- Carries the rotor of a hybrid stepper motor, drives a gearhead in front and offers a free shaft behind. 4,000 a year.
- All positions run back from its front end.
- Pinion: a 3.5 mm shank, 12 mm long, enters the front end and grips over the first 6.5 mm.
- Bearings: two, 8 mm bore and 7 mm wide, at 6.5 to 13.5 mm and 47 to 54 mm; a spring loads them with 30 N.
- Rotor: two steel cups of 10 mm bore with an axially magnetised ring between them, 15.25 to 42.75 mm, pushed on from the front.
- User's end: 8 h7, standing 21 mm out of the motor's rear face at 61.5 mm, 7.5 mm across a flat 20 mm long.
- 0.83 N m, up to 1,800 rpm, indoors.

The magnet sets the material. A magnetic shaft would short its flux from one cup to the other, so I take stainless 303, which also turns freely and keeps the exposed end from rusting.

Diameters step up from the front, because the cups go on from there. The seat is 10.02 mm, knurled to grip the sheets. An 11.5 mm collar from 42.75 to 47 mm stops the cups on one side and the rear bearing on the other. The front bearing stops against the end of the 10 mm seat.

The first 6 mm is only 7.9 mm across, so the front bearing slides on freely before it meets its ground journal. The pinion's hole is 13.5 mm deep, which leaves 1.5 mm behind the shank, with a wall of 2.2 mm round it.

Both journals are ground to 8.005 mm for a light press. The rear end is 7.99 mm, with a milled flat and a centre hole, and the whole shaft is 82.5 mm long.

The model, in CadQuery:

```python
"""Motor shaft. The end that takes the pinion (the gearhead's sun) is on z = 0 and the flat on +y; the seat of the cups is knurled."""

import math
import cadquery as cq

HOUSING_L = 35
FRONT_L = 11
STACK_L = 32
REAR_L = 16.5
STACK_AT = HOUSING_L + FRONT_L
REAR_AT = STACK_AT + STACK_L
LEAD_IN = 0.3  # chamfer of the front end, the pinion's hole and the seats
TIGHT = 0.02  # interference of the cups' seat before it is knurled
K5_OVER = 0.005  # of a journal in a ball bearing
POINT = 0.5 / math.tan(math.radians(59))  # a drill's point, in diameters
ROTOR_BEARING = (8, 22, 7, 12.5)  # 608
CENTRE = (1.6, 3.35, 3.5)
SUN_SHANK_D, SUN_SHANK_L = 3.5, 12  # under the root circle, so that the hob runs out over it
TIP_CHAMFER = 0.5
H7_UNDER = 0.01
SHEET = 0.5
CORE_BORE = 10
CUP_SHEETS = 26
MAGNET_T = 1.5
ROTOR_L = 2 * CUP_SHEETS * SHEET + MAGNET_T
ROTOR_AT = STACK_AT + (STACK_L - ROTOR_L) / 2
FRONT_LIP = 4.5
REAR_BEARING_IN = 2
SHAFT_D, SHAFT_AT, REAR_SHAFT_L = 8, 33, 21
SHAFT_L = REAR_AT + REAR_L + REAR_SHAFT_L - SHAFT_AT
SHAFT_COLLAR_D, SUN_HOLE_DEEP = 11.5, SUN_SHANK_L + 1.5
NOSE_D, NOSE_L = 7.9, 6  # round the sun's shank: the bearing passes it freely
FLAT_L, FLAT_ACROSS = 20, 7.5


def slope(angle):
    return math.tan(math.radians(angle))


def half_section(points):
    """A sketch to revolve, from (diameter, z) corners."""
    return cq.Workplane("XZ").polyline([(d / 2, z) for d, z in points]).close()


def centre_hole(size, z, way):
    pilot, mouth, deep = size
    cone = (mouth - pilot) / 2 / slope(30)
    return half_section([(d, z + way * h) for d, h in ((0, 0), (mouth, 0), (pilot, cone), (pilot, deep), (0, deep + POINT * pilot))])


CORE_FROM = HOUSING_L + FRONT_LIP + ROTOR_BEARING[2] - SHAFT_AT
CORE_TO = ROTOR_AT + ROTOR_L - SHAFT_AT
JOURNAL_FROM = REAR_AT + REAR_BEARING_IN - SHAFT_AT
JOURNAL_TO = JOURNAL_FROM + ROTOR_BEARING[2] + 1

core, journal, free = CORE_BORE + TIGHT, SHAFT_D + K5_OVER, SHAFT_D - H7_UNDER
shaft = half_section([
    (SUN_SHANK_D + 2 * LEAD_IN, 0), (NOSE_D - 2 * LEAD_IN, 0), (NOSE_D, LEAD_IN), (NOSE_D, NOSE_L), (journal, NOSE_L + LEAD_IN), (journal, CORE_FROM),
    (core - 2 * LEAD_IN, CORE_FROM), (core, CORE_FROM + LEAD_IN), (core, CORE_TO), (SHAFT_COLLAR_D, CORE_TO), (SHAFT_COLLAR_D, JOURNAL_FROM),
    (journal, JOURNAL_FROM), (journal, JOURNAL_TO), (free, JOURNAL_TO), (free, SHAFT_L - TIP_CHAMFER), (free - 2 * TIP_CHAMFER, SHAFT_L), (0, SHAFT_L),
    (0, SUN_HOLE_DEEP + POINT * SUN_SHANK_D), (SUN_SHANK_D, SUN_HOLE_DEEP), (SUN_SHANK_D, LEAD_IN),
]).revolve(360, (0, 0), (0, 1))
shaft = shaft.cut(centre_hole(CENTRE, SHAFT_L, -1).revolve(360, (0, 0), (0, 1)))
flat = (
    cq.Workplane("XY", origin=(0, FLAT_ACROSS - SHAFT_D / 2, SHAFT_L - FLAT_L))
    .box(SHAFT_D, SHAFT_D, FLAT_L, centered=(True, False, False))
)

result = shaft.cut(flat)
```
